The magnetic core of a 60 Hz transformer has three upright legs between two yokes. This part is either of the two outer legs.
- It stands inside a paper tube with a 282 mm bore that carries the coils.
- The window between the yokes must be 780 mm high. The yokes' centrelines are 1,050 mm apart, and each yoke is 270 mm high at its widest.
- At both ends the leg meets a yoke at a corner. The flux must turn there with little loss.
- The coils run at 23.96 V a turn. Flux density must stay at or below 1.7 T.
- Submerged in hot oil; held by the coil tube and by clamps on the yokes.
- 400 a year, left and right alike.

The flux density sets the steel area: 23.96 / (4.44 × 60 × 1.7) = 0.0529 m². A plain square in this bore would give only some 376 cm² net and 2.4 T, far into saturation. I build the leg from five strip widths, 270, 240, 200, 150 and 90 mm, to a total depth of 264 mm. They fill a 280 mm circle with 557 cm², or about 535 cm² of steel at a 0.96 stacking factor. That gives 1.68 T and leaves 1 mm to the tube.

The strip is grain-oriented steel 0.27 mm thick, sheared and stacked. Thin strip keeps eddy loss low, and the grain runs up the leg.

Both ends are cut at 45°, so the flux leaves the leg's grain and enters the yoke's at the joint. The joints are step-lapped: successive strips are shifted lengthwise by a few millimetres, so that the flux passes each gap through the strips beside it. With all the gaps in one plane, the core would draw far more magnetising current. The widest strips measure 780 mm on the window side and 1,320 mm outside. Turned half round, the same leg serves the other end of the core.

The part in CadQuery (millimetres):

```python
"""Outer leg. The stack of strips is drawn as one solid, and its step-lapped ends as plain mitres."""

import cadquery as cq

CORE_STEPS = [(270, 74), (240, 144), (200, 196), (150, 236), (90, 264)]  # strip width, and depth of the stack over that packet
WINDOW_H = 780
CORE_W = CORE_STEPS[0][0]
YOKE_SPAN = WINDOW_H + CORE_W

p = cq.Workplane("XZ")
for width, depth in CORE_STEPS:
    h, z = width / 2, YOKE_SPAN / 2
    p = (
        p.polyline([(h, -z - h), (h, z + h), (-h, z - h), (-h, h - z)])
        .close()
        .extrude(depth / 2, both=True)
    )

result = p
```
